- Carries one of three planet gears in a robot joint, 19.5 from the axis, and drives the robot's link with its front end.
- z from the joint's output face, in mm.
- Link: 5 mm hole, 5 deep, in front of z 0.
- Flange, aluminium: bore 7.5 from z 0 to 11.8.
- Needle cage 8 × 11, z 13.15 to 23.15, with spacers and thin washers of 8 bore filling z 11.8 to 24.5. The needles roll directly on this part.
- Carrier plate: hole 6.0, z 24.5 to 27.5. These holes alone place the plate.
- Load: 2,050 N sideways for a second at peak torque, 430 N continuous.
- 4,500 a year.

Needles roll on the shaft itself, so it must be hard and round. That means 100Cr6, turned, hardened through to 60 HRC and ground on all four diameters.

Making pin and shaft in one piece gives the press fit 10.7 of the flange's 11.8 of depth, and keeps the pin in line with its planet.

- Pin: 5 across, 3.5 of it in front of the flange. If the pins alone drive the link, each shears at 2,050 / 19.6 = 105 MPa.
- Seat: 7.52, a press of 0.02.
- Raceway: 8 across. Its step stops on the flange at z 11.8. The grooves at its ends leave a span of 13.7. With the load taken at mid-span and both ends borne, bending is 2,050 × 13.7 / 4 / 50 = 140 MPa. But the tail has play, and until it bears, the flange alone holds the shaft: 2,050 × 6.85 / 35.4 = 397 MPa in the groove at the end of the seat. Steel of 60 HRC bears that too.
- Tail: 5.985 and 2.9 long. It centres the plate within 0.015 and stays 0.1 below its back. Groove and chamfer leave 1.9 of it to bear.

No wheel can grind the three inner corners sharp. A corner radius of 0.2 would stop the shaft up to 0.2 short of the flange and hold the carrier plate off by as much. Two things keep the corners clear of flange, plate and link:

- Seat and tail each have a groove 0.5 wide and 0.2 deep beside the raceway, at z 11.8 and z 24.5, with a radius of 0.1 in the corners of its floor. The tail takes half the load, and bends in its groove at 1,025 × 1.45 / 17.1 = 87 MPa.
- The seat starts at z 0.3 instead of 0, with a radius of 0.2 at the pin's root, which so stays out of the link's hole. The root bends at 2,050 × 2.05 / 12.3 = 342 MPa, which the steel bears as well. With the chamfer and the groove taken off, the press grips over 10.7.

CAD program (CadQuery, mm):

```python
"""Planet shaft. Drive pin, press seat, needle raceway and the tail that stands in the carrier plate."""

import cadquery as cq
from math import hypot

EDGE = 0.3
LEAD_IN = 0.5
PRESS = 0.04
OUTPUT_BEARING = (50, 66, 8)
NEEDLE_CAGE = (8, 11, 10)
WASHER = (8, 14, 0.3)
Z_BEARING = 2.2
Z_BEARING_END = Z_BEARING + OUTPUT_BEARING[2]
SEAT_LIP_T = 1.6
PLANET_W, PLANET_FLOAT = 12, 0.1
Z_RING = Z_BEARING_END + SEAT_LIP_T
Z_PLATE = Z_RING + PLANET_W + PLANET_FLOAT + 2 * WASHER[2]
PIN_D, PIN_L, SHAFT_SEAT_D = 5, 3.5, 7.5
SHAFT_TAIL_D, SHAFT_TAIL_L, TAIL_PLAY = 6, 2.9, 0.015  # the three tails alone place the carrier plate
SEAT_R, TAIL_R = (SHAFT_SEAT_D + PRESS / 2) / 2, (SHAFT_TAIL_D - TAIL_PLAY) / 2
Z_SEAT, ROOT_FILLET = 0.3, 0.2  # the radius at the pin's root stays out of the link's hole
GROOVE_W, GROOVE_DEPTH, GROOVE_FILLET = 0.5, 0.2, 0.1  # the grinding wheel runs out here, so that both steps seat
GROOVES = [(SEAT_R - GROOVE_DEPTH, Z_RING - GROOVE_W), (TAIL_R - GROOVE_DEPTH, Z_PLATE)]  # radius of the floor, and where it starts


def turned_corner(*corners):
    """Picks the circular edges of a turned piece at these corners (r, z) of its profile."""
    return lambda edge: any(hypot(edge.radius() - r, edge.Center().z - z) < 1e-4 for r, z in corners)


SHAFT_PROFILE = [
    (0, -PIN_L), (PIN_D / 2, -PIN_L), (PIN_D / 2, Z_SEAT), (SEAT_R, Z_SEAT), (SEAT_R, Z_RING - GROOVE_W),
    (SEAT_R - GROOVE_DEPTH, Z_RING - GROOVE_W), (SEAT_R - GROOVE_DEPTH, Z_RING), (NEEDLE_CAGE[0] / 2, Z_RING), (NEEDLE_CAGE[0] / 2, Z_PLATE),
    (TAIL_R - GROOVE_DEPTH, Z_PLATE), (TAIL_R - GROOVE_DEPTH, Z_PLATE + GROOVE_W), (TAIL_R, Z_PLATE + GROOVE_W),
    (TAIL_R, Z_PLATE + SHAFT_TAIL_L), (0, Z_PLATE + SHAFT_TAIL_L)]

shaft = (
    cq.Workplane("XZ")
    .polyline(SHAFT_PROFILE).close()
    .revolve(360, (0, 0), (0, 1))
)
shaft = shaft.edges("%CIRCLE").filter(
    turned_corner((PIN_D / 2, -PIN_L), (SEAT_R, Z_SEAT), (NEEDLE_CAGE[0] / 2, Z_PLATE))
).chamfer(EDGE)
shaft = shaft.edges("%CIRCLE").filter(turned_corner((TAIL_R, Z_PLATE + SHAFT_TAIL_L))).chamfer(LEAD_IN)
shaft = shaft.edges("%CIRCLE").filter(turned_corner((PIN_D / 2, Z_SEAT))).fillet(ROOT_FILLET)
for r, z in GROOVES:
    shaft = shaft.edges("%CIRCLE").filter(turned_corner((r, z), (r, z + GROOVE_W))).fillet(GROOVE_FILLET)

result = shaft
```
